- Covers a small antenna room on top of a helicopter pod. The satellite signal must pass through it.
- Datum: pan axis on the room's top face; x forward (mm).
- Top face: x -18.4 to 4, y ±26.5. The room inside it spans y ±20.3.
- M1.6 threads, 4 deep, at (-8, ±23).
- Patch antenna, 12 x 12, centred at (-9.5, -8); its top is 0.2 below the face.
- A 1.6 light pipe comes up at (-1.5, 2) and must be seen from above.
- The room drains below, so no seal is needed. Rain, sun, 70 m/s of air.
- It comes off whenever the two leads inside are unplugged. Quantity: 100 a year.

Metal would shut out the satellites, so the lid is a polymer. Black acetal sheet takes up little water and can be laser-cut without any tool.

The antenna stands only 0.2 mm below the face, so the underside has to be flat, with no ribs or rim. A plain 1.5 mm plate is enough over a room about 40 mm long. It measures 22.4 x 51 mm, which is 1 mm short of the face at each end, with corners rounded by 0.8 mm.

Two countersunk M1.6 screws hold it. A standard head is 3 mm wide and 0.96 mm high, with a short straight rim above its 0.7 mm cone. In a countersink no wider than itself it would stand almost 0.3 mm up into the air. The countersinks are therefore 3.6 mm wide and 0.9 mm deep; the heads lie flush, and 0.6 mm of plate is left below the countersinks. The 2 mm hole for the light pipe leaves 0.2 mm all round. The small holes are drilled in a jig after the outline is cut.

CAD program (build123d, mm):

```python
"""Bridge lid."""

from functools import cache
from build123d import *

CLEAR = {1.6: 1.8, 2: 2.2, 2.5: 2.7, 3: 3.4, 4: 4.5}
SUNK_HEAD = {1.6: 3.6, 2: 4.48, 2.5: 5.6, 3: 6.72}  # the cone run on to the top of the head, so that its straight rim sinks in too
BLOCK_X = (-18.4, 4)
BLOCK_HALF = 26.5
BLOCK_LID_T = 1.5
BLOCK_SCREW_AT, LAMP_AT, LAMP_D = (-8, 23), (-1.5, 2), 2
DOWN = (Align.CENTER, Align.CENTER, Align.MAX)
CUT = Mode.SUBTRACT


def mirrored(half):
    return [*half, *[(x, -y) for x, y in reversed(half)]]


def on(points, z, down=False):
    return [Location((x, y, z), (180 * down, 0, 0)) for x, y in points]


def outline(points, radius=0, where=lambda v: True):
    """A face through the points, with the chosen corners rounded."""
    turn = sum(a[0] * b[1] - a[1] * b[0] for a, b in zip(points, [*points[1:], points[0]]))
    with BuildSketch(mode=Mode.PRIVATE) as face:
        Polygon(*(points if turn > 0 else points[::-1]), align=None)
        if radius:
            fillet([v for v in face.vertices() if where(v)], radius)
    return face.sketch


def oblong(x0, x1, y0, y1, radius=0):
    return outline([(x0, y0), (x1, y0), (x1, y1), (x0, y1)], radius)


def layer(face, z0, z1, mode=Mode.ADD, plane=Plane.XY):
    """Extrudes the face between two heights over the plane."""
    return extrude(plane.offset(z0) * face, amount=z1 - z0, dir=plane.z_dir, mode=mode)


def drilled(places, d, depth):
    with Locations(*places):
        Cylinder(d / 2, depth, align=DOWN, mode=CUT)


def countersunk(places, d, depth):
    with Locations(*places):
        CounterSinkHole(CLEAR[d] / 2, SUNK_HEAD[d] / 2, depth, counter_sink_angle=90)


@cache
def make_bridge_lid():
    with BuildPart() as lid:
        layer(oblong(*BLOCK_X, 1 - BLOCK_HALF, BLOCK_HALF - 1, 0.8), 0, BLOCK_LID_T)
        countersunk(on(mirrored([BLOCK_SCREW_AT]), BLOCK_LID_T), 1.6, BLOCK_LID_T)
        drilled(on([LAMP_AT], BLOCK_LID_T), LAMP_D, BLOCK_LID_T)
    return lid.part


result = make_bridge_lid()
```
